We need the side plate that carries the operator's footboard and seat behind a ride-on concrete machine. Two are used on each machine, 300 a year. Take the rear face of the chassis cross tube and the footboard's top as datum. The tube runs from 36 to 156 mm above that level; its corners are rounded to 10 mm, so its flat face runs from 46 to 147 mm. The footboard lies between the two plates from 4 to 400 mm behind the face, with lips 40 mm deep. A 40 mm square tube joins the plates 356 mm back, its middle 23 mm below the top. A cover's lower edge runs 130 mm above datum just behind the tube, so stay under it. Fresh concrete may reach 70 mm below datum. The operator weighs 100 kg and sits up to 516 mm behind the face. Allow three times his weight for jolts, shared by both plates. Expect wet concrete and daily hosing.

Each plate is a cantilever. It takes 1.5 kN at 516 mm, which is 0.77 kN m at the tube. I laser-cut it from 7.94 mm S235 and weld it on edge, so that its depth carries the load.

The front edge is 172 mm high and ends 6 mm under the cover. Only 78 mm of it meets the tube's flat face. Taken alone, that strip sees 0.77 kN m / (7.94 × 78² / 6) = 96 MPa, which S235 carries easily.

The top slopes down to 12 mm above the footboard at the rear, where little moment is left and the operator steps on. The lower edge lies 8 mm below the footboard's lips and covers their ends. There are two round holes, of 64 and 40 mm. The outer corners are rounded, and the cut edges get a 0.3 mm break against shins and for the paint.

CAD program (FreeCAD, mm):

```python
"""Footboard cheek, drawn lying flat: x = 0 is the cross tube's rear face, with the plate behind it on -x; y is up, from the footboard's top. SKIRT_Z and STEP_Z are heights above the ground."""

import FreeCAD as App
import Part
from FreeCAD import Vector

T8 = 7.94
EDGE_BREAK = 0.3  # brushed onto open cut edges of pieces too large for the tumbler
SKIRT_Z = 490
STEP_Z = 360
STEP_L = 396
STEP_LIP = 40


def shape(*corners):
    """A plate whose corners are (x, y) or (x, y, radius)."""
    points = [Vector(c[0], c[1], 0) for c in corners]
    plate = Part.Face(Part.makePolygon(points + points[:1])).extrude(Vector(0, 0, T8))
    for x, y, radius in (c for c in corners if len(c) > 2):
        middle = Vector(x, y, T8 / 2)
        plate = plate.makeFillet(radius, [e for e in plate.Edges if e.CenterOfMass.distanceToPoint(middle) < 0.01])
    return plate


def holes(plate, diameter, *spots):
    """Round holes through the plate."""
    for x, y in spots:
        plate = plate.cut(Part.makeCylinder(diameter / 2, T8 + 2, Vector(x, y, -1)))
    return plate


def break_edges(sheet, size):
    """Chamfers the cut edges of a sheet on both its faces."""
    rims = [e for e in sheet.Edges if abs(e.CenterOfMass.z - T8 / 2) > T8 / 2 - 0.01]
    return sheet.makeChamfer(size, rims)


low, high = STEP_Z - STEP_LIP - 8, SKIRT_Z - 6
cheek = shape((0, low - STEP_Z), (0, high - STEP_Z), (-60, high - STEP_Z, 20), (-STEP_L - 8, 12, 10), (-STEP_L - 8, low - STEP_Z, 10))
cheek = holes(cheek, 64, (-62, 58))
cheek = holes(cheek, 40, (-148, 44))
cheek = break_edges(cheek, EDGE_BREAK)

result = cheek
Part.show(result)
```
